A laser cutter's main cable chain lies down and rises again as the gantry travels. It needs a guide for its lower run, inside a side housing. Lengths run rearward from the chain's fixed end.
- Chain: 75 wide and 35 high, with pins 1.5 proud on each side. Its fixed end takes two M4 screws from below, at 10 either side of the datum.
- At full travel the bend's outermost point is 1705 to the rear.
- The guide is welded onto a sheet-metal pan that starts at 70 and runs on past the bend. The pan's right rim is 47 from the chain's centreline, its left rim 109.
- The chain must not wander or climb out at 600 mm/s.
- Load: the chain with its hoses and cables, and 100 N of pull at the fixed end.
- Dusty; 200 a year.

A folded channel does all of it: floor, two guiding sides and an anchor. I use 2 mm DC01, laser-cut and bent up on both edges. It is 79 mm wide inside, which gives the 75 mm chain 2 mm a side and leaves the pins 0.5 mm. Much more, and the chain could snake as it is laid down.

The sides are 45 mm high, 8 mm above the top of the lying chain, so a link can't step over them. Outside it is 83 mm wide, within the 47 mm to the right-hand rim.

It runs from 25 mm ahead of the fixed end to 1725 behind, 20 past the bend's furthest reach. The front 95 mm projects beyond the pan. That is deliberate: the two anchor screws enter from below through 4.5 mm holes, and over the pan no key would reach them.

The model, in build123d:

```python
"""Y chain tray. y runs rearward, and the chain's fixed end lies at y = 1295; x = 0 is the chain's centreline, z = 0 the floor's underside."""

import math
from build123d import *

STOUT = 2
CLEAR = {3: 3.4, 4: 4.5, 5: 5.5, 6: 6.6, 8: 9}  # ISO 273, medium
SIDES = (1, -1)  # rear, front
Y_CHAIN = (75, 35, 180, 11, 5, 4, 44)
Y_CHAIN_FIXED = 1295
Y_TRAY_SPAN = (1270, 3020)
CHAIN_SCREWS = 10
TRAY_PLAY = 2
EX, EY, EZ = Vector(1, 0, 0), Vector(0, 1, 0), Vector(0, 0, 1)
CUT = Mode.SUBTRACT


def spot(axis, u, v, s):
    """The point s along an axis, with u and v on the other two in the order x, y, z."""
    return Vector({"x": (s, u, v), "y": (u, s, v), "z": (u, v, s)}[axis])


def at(point, z=EZ, x=None):
    z = Vector(z).normalized()
    return Location(Plane(Vector(point), x_dir=(EY if abs(z.X) > 0.5 else EX) if x is None else x, z_dir=z))


def holes(d, points, way, depth):
    with Locations(*[at(p, way) for p in points]):
        Cylinder(d / 2, depth, align=(Align.CENTER, Align.CENTER, Align.MIN), mode=CUT)


def folded(axis, rows, t, span=None, radii=None, r=None):
    """Sheet folded along an axis. rows: (u, v) of one face's section, or (u, v, from, to) where the sheet's ends differ from span.
    The metal lies to the left of the rows, or to the right if t is negative. radii: inside radius by row; r, or one thickness, elsewhere."""
    rows = [(*row, *span) if len(row) == 2 else row for row in rows]
    points = [Vector(*row[:2]) for row in rows]
    lift = lambda p, s: spot(axis, p.X, p.Y, s)
    left = lambda way: Vector(-way.Y, way.X)
    ways = [(b - a).normalized() if (b - a).length > 1e-6 else None for a, b in zip(points, points[1:])]
    solids, leg, way = [], [], next(w for w in ways if w is not None)

    def close_leg():
        rim = [lift(p, a) for p, a, _ in leg] + [lift(p, b) for p, _, b in leg[::-1]]
        rim = [p for p, q in zip(rim, rim[1:] + rim[:1]) if (p - q).length > 1e-6]
        solids.append(Solid.extrude(Face(Wire.make_polygon(rim)), lift(left(way) * t, 0)))

    for k, (point, row, onward) in enumerate(zip(points, rows, [*ways, None])):
        turn = 0 if onward is None else math.atan2(way.cross(onward).Z, way.dot(onward))
        if abs(turn) < 1e-6:
            leg.append((point, *row[2:]))
            continue
        hand = math.copysign(1, turn)
        radius = (radii or {}).get(k, r or abs(t)) + (abs(t) if hand * t > 0 else 0)
        setback = radius * math.tan(abs(turn) / 2)
        start = point - way * setback
        leg.append((start, *row[2:]))
        close_leg()
        edge = Face(Wire.make_polygon([lift(start, row[2]), lift(start, row[3]), lift(start + left(way) * t, row[3]), lift(start + left(way) * t, row[2])]))
        pivot = Axis(lift(start + left(way) * hand * radius, 0), lift(way, 0).cross(lift(onward, 0)))
        solids.append(Solid.revolve(edge, math.degrees(abs(turn)), pivot))
        leg, way = [(point + onward * setback, *row[2:])], onward
    close_leg()
    return solids[0].fuse(*solids[1:]).clean() if solids[1:] else solids[0]


half = Y_CHAIN[0] / 2 + TRAY_PLAY + STOUT
with BuildPart() as tray:
    add(folded("y", [(-half, 45), (-half, 0), (half, 0), (half, 45)], STOUT, Y_TRAY_SPAN))
    holes(CLEAR[4], [(0, Y_CHAIN_FIXED + s * CHAIN_SCREWS, 0) for s in SIDES], EZ, STOUT)

result = tray.part
```
